A free-running front wheel has to stay central between two bearings in a small robot's fork, with no more than 0.3 mm of side play in all. Design what fills the gap on each side, 1,200 pieces a year. From the wheel's middle plane, the plastic hub ends in a round nose, 7.5 mm across, from 6.5 to 8.65 mm. The bearing's face is at 15.2 mm. Its inner ring is 6.8 mm across and turns with the wheel, while the shield around it stands still. A 4.99 mm axle passes through. The wheel is offered up between the bearings before the axle goes in, and the piece must not drop off meanwhile.

A plain tube would fall out before the axle arrives, so this one holds on to the hub. Its inner end is a cup, 2 mm deep and 7.45 mm in bore, pressed onto the 7.5 mm nose. The nose is 2.15 mm long and so bottoms on the cup's floor, which sets the position.

From the floor the piece reaches 6.45 mm outward and leaves 0.1 mm to the bearing. Both sides together give 0.2 mm of play, which also lets the wheel slip in between the bearings. The outer end is 6.8 mm across, the size of the inner ring, so it doesn't rub on the shield. A 45 degree cone joins it to the 9.5 mm cup, and the 5.1 mm bore clears the axle.

Brass C360 turns cleanly in small sizes. Cup and bore are cut in one chucking, so they are concentric.

The part in CadQuery (millimetres):

```python
"""Wheel spacer. The cup's floor lies on z = 0."""

import cadquery as cq

LEAD_IN = 0.3
BEARING_FLANGE_T = 0.8
SPACER_D, SPACER_BORE = 6.8, 5.1
FORK_HALF = 19
FORK_LEG = 3
HUB_HALF = 8.65
FRONT_BEARING_Y = FORK_HALF - FORK_LEG - BEARING_FLANGE_T
WHEEL_SPACER_L = FRONT_BEARING_Y - HUB_HALF - 0.1
CUP_D, CUP_BORE, CUP_DEPTH, CUP_FLOOR = 9.5, 7.45, 2, 1  # the spacer's end that is pushed onto the hub's nose


def turned(profile):
    """A solid of revolution about z from (r, z)."""
    return cq.Workplane("XZ").polyline(profile).close().revolve(360, (0, 0), (0, 1))


bore, cup, top = SPACER_BORE / 2, CUP_BORE / 2, WHEEL_SPACER_L
spacer = turned([
    (cup + LEAD_IN, -CUP_DEPTH),
    (CUP_D / 2, -CUP_DEPTH),
    (CUP_D / 2, CUP_FLOOR),
    (SPACER_D / 2, CUP_FLOOR + (CUP_D - SPACER_D) / 2),
    (SPACER_D / 2, top),
    (bore + LEAD_IN, top),
    (bore, top - LEAD_IN),
    (bore, LEAD_IN),
    (bore + LEAD_IN, 0),
    (cup, 0),
    (cup, LEAD_IN - CUP_DEPTH),
])

result = spacer
```
